- Twenty a year, for the forearm of a humanoid robot. The part carries the wrist and hand on the output of the forearm-turn drive.
- Datum: the output face, z toward the hand. It has a 12 mm centring bore, four M3 threads on a 20 mm circle, and two 3 mm pins on the same circle, 3 mm high.
- The wrist servo is 34 mm wide. Its pivot is at z = 51 and its tail at z = 16. Each side has two M3 threads, at z = 19 and z = 34.
- A printed sleeve 56 mm across covers the servo and starts at z = 9, with four M3 inserts on a 45 mm circle.
- Two leads, 3.5 and 2.5 mm, pass the drive's 9 mm bore and need room to turn aside under the servo.
- Load: 2 kg in the hand and the hand's own weight bend the part with about 6 N m at z = 9, in any direction.

The wrist's load should go from servo to drive through metal, with the printed sleeve carrying none of it. So one piece of 6061 is both flange and bracket.

It is turned as a 60 mm flange, 9 mm thick, with a 45 mm boss 30 mm high. Milling clears the boss down to two ears, 18 mm wide and 34.05 mm apart, and the servo slips between them. Two countersunk M3 screws a side hold it. The ears are 3.6 mm thick at their edges. Taken as that thin throughout, each bears 3 N m across its width at about 15 MPa.

Below the servo's tail, 7 mm stays open for the leads, which come through a 9 mm bore.

An 11.95 mm pilot, 4 mm long, centres the ring before the 3 mm pins enter their radial slots. Output screws sit in counterbores between the ears. The sleeve's screws are sunk from the drive's side, so the ring goes on the sleeve first. Paint finishes the piece, but the output face, pilot, pin slots, bore, screw seats and the ears' inner faces are masked. The servo and the pilot each have only 0.05 mm of play, and a coat of 0.03 mm a side would take up 0.06 mm.

The part in CadQuery (millimetres):

```python
"""Forearm ring."""

import cadquery as cq

CLEARANCE = 3.4
COUNTERBORE = 6.5
SUNK_HEAD = 2.24 * 3  # ISO 10642: head over thread diameter
EDGE, SMALL_EDGE = 0.5, 0.3  # lead-in chamfers
PILOT_PLAY = 0.05  # off the diameter of a turned pilot
WRIST_PITCH_AT = 140  # from the elbow

# Forearm actuator
OUT_PCD, OUT_PIN = 20, 3
PILOT, BORE, PINS = 12, 9, 3
OUTPUT_PROUD = 1
PILOT_LEAD = 1  # a pilot is so much longer than the pins beside it, and centres before they touch
SLOT_PLAY, SLOT_TRAVEL, SLOT_DEEP = 0.1, 0.6, 4  # radial, so that the pins only clock and drive

SERVO_WIDE = 34
SIDE_SCREWS = (-32, -17)

RING_D, RING_WIDE, RING_SEAT = 60, 9, 5.5
LINK_PCD = 45
# on the forearm ring; the wrist pitch servo is bolted between them
EARS_D, EARS_HALF, EARS_HIGH = 45, 9, 30
EARS_GAP = SERVO_WIDE + PILOT_PLAY
FOREARM_ROOT_END = 88

bore_r = BORE / 2
pilot_r = (PILOT - PILOT_PLAY) / 2
pilot_end = -(PINS + PILOT_LEAD)
servo_z = WRIST_PITCH_AT - FOREARM_ROOT_END - OUTPUT_PROUD
ear_screws_z = [servo_z + x for x in SIDE_SCREWS]

ring = (
    cq.Workplane("XZ")
    .polyline([
        (bore_r, pilot_end + EDGE),
        (bore_r + EDGE, pilot_end),
        (pilot_r - EDGE, pilot_end),
        (pilot_r, pilot_end + EDGE),
        (pilot_r, 0),
        (RING_D / 2 - 1, 0),
        (RING_D / 2, 1),
        (RING_D / 2, RING_WIDE - 1),
        (RING_D / 2 - 1, RING_WIDE),
        (bore_r + EDGE, RING_WIDE),
        (bore_r, RING_WIDE - EDGE),
    ])
    .close()
    .revolve(360, (0, 0, 0), (0, 1, 0))
)

ear_plane = cq.Workplane("XY", origin=(0, 0, RING_WIDE))
ears = (
    cq.Workplane("XY", origin=(0, 0, RING_WIDE))
    .circle(EARS_D / 2)
    .extrude(EARS_HIGH)
    .faces(">Z")
    .edges()
    .chamfer(EDGE)
    .intersect(ear_plane.rect(RING_D, 2 * EARS_HALF).extrude(EARS_HIGH))
    .cut(ear_plane.rect(EARS_GAP, RING_D).extrude(EARS_HIGH))
)

# Slots for the pins of the actuator's output, with a lead-in
slot_wide = OUT_PIN + SLOT_PLAY
mouth_wide = slot_wide + 2 * SMALL_EDGE
slot_mouth = (
    cq.Workplane("XY", origin=(0, OUT_PCD / 2, 0))
    .slot2D(SLOT_TRAVEL + mouth_wide, mouth_wide, 90)
    .workplane(offset=SMALL_EDGE)
    .slot2D(SLOT_TRAVEL + slot_wide, slot_wide, 90)
    .loft()
)
pin_slot = (
    cq.Workplane("XY", origin=(0, OUT_PCD / 2, 0))
    .slot2D(SLOT_TRAVEL + slot_wide, slot_wide, 90)
    .extrude(SLOT_DEEP)
    .union(slot_mouth)
)

result = (
    ring.union(ears)
    # Screwed to the actuator's output, metal on metal
    .copyWorkplane(cq.Workplane("XY", origin=(0, 0, RING_WIDE)))
    .polarArray(OUT_PCD / 2, 45, 360, 4)
    .cboreHole(CLEARANCE, COUNTERBORE, RING_WIDE - RING_SEAT, RING_WIDE)
    # The sunk screws that hold the ring to its link, from the actuator's side
    .copyWorkplane(cq.Workplane("YX"))
    .polarArray(LINK_PCD / 2, 45, 360, 4)
    .cskHole(CLEARANCE, SUNK_HEAD, 90, RING_WIDE)
    .cut(pin_slot)
    .cut(pin_slot.mirror("XZ"))
    # The servo's screws, through the ears
    .copyWorkplane(cq.Workplane("YZ", origin=(EARS_D / 2, 0, 0)))
    .pushPoints([(0, z) for z in ear_screws_z])
    .cskHole(CLEARANCE, SUNK_HEAD, 90, EARS_D / 2)
    .copyWorkplane(cq.Workplane("ZY", origin=(-EARS_D / 2, 0, 0)))
    .pushPoints([(z, 0) for z in ear_screws_z])
    .cskHole(CLEARANCE, SUNK_HEAD, 90, EARS_D / 2)
)
```
